In the heavier belt drives of a robot, a smooth roller presses on the back of a toothed belt and leads it round the pulley. The belt is 25 mm wide, and its steel cords forbid bending it backward round less than 80 mm. The roller turns on two shielded 6004 bearings (20 x 42 x 12 mm), whose inner rings are kept 8 mm apart by a spacer of 26 mm outside diameter. Its axis lies 74.6 mm from that of the pulley, whose flanges have a radius of 33.6 mm. The belt loads it with up to 3.1 kN at speeds up to 2 m/s. Make 2,400 a year.

The belt sets the smallest diameter at 80 mm and the pulley's flange sets the largest just under 82, so I take 80 and keep 1 mm clear. The length is that of the bearings and spacer, 32 mm, which leaves 3.5 mm beside the belt on each side.

Each end has a bearing seat 12 mm deep, bored to 41.98 mm, so the outer rings press in. Between the seats a 38 mm bore leaves a 2 mm shoulder for each ring and clears the spacer. Chamfers of 0.5 mm lead the bearings in and ease the rim.

Turned from 6061 bar, it weighs about 0.32 kg, a third of what steel would, and so takes less torque to spin up. The body is left solid between bore and rim.

The model, in OpenSCAD:

```openscad
// Large idler.

$fn = 192;

IDLER_Z = [16, 48];
IDLER_D = 80;
LEAD_IN = 0.5;
BEARING_D = 42;
BEARING_W = 12;
IDLER_L = IDLER_Z[1] - IDLER_Z[0];
IDLER_SEAT = BEARING_D - 0.02;
IDLER_BORE = 38;

r = IDLER_D / 2;
seat = IDLER_SEAT / 2;
bore = IDLER_BORE / 2;

// One end of the wheel, as corners [radius, z]
end = [
    [bore, BEARING_W],
    [seat, BEARING_W],
    [seat, LEAD_IN],
    [seat + LEAD_IN, 0],
    [r - LEAD_IN, 0],
    [r, LEAD_IN]
];

module wheel() {
    rotate_extrude()
        polygon(concat(
            end,
            [for (i = [len(end) - 1 : -1 : 0]) [end[i][0], IDLER_L - end[i][1]]]
        ));
}

wheel();
```
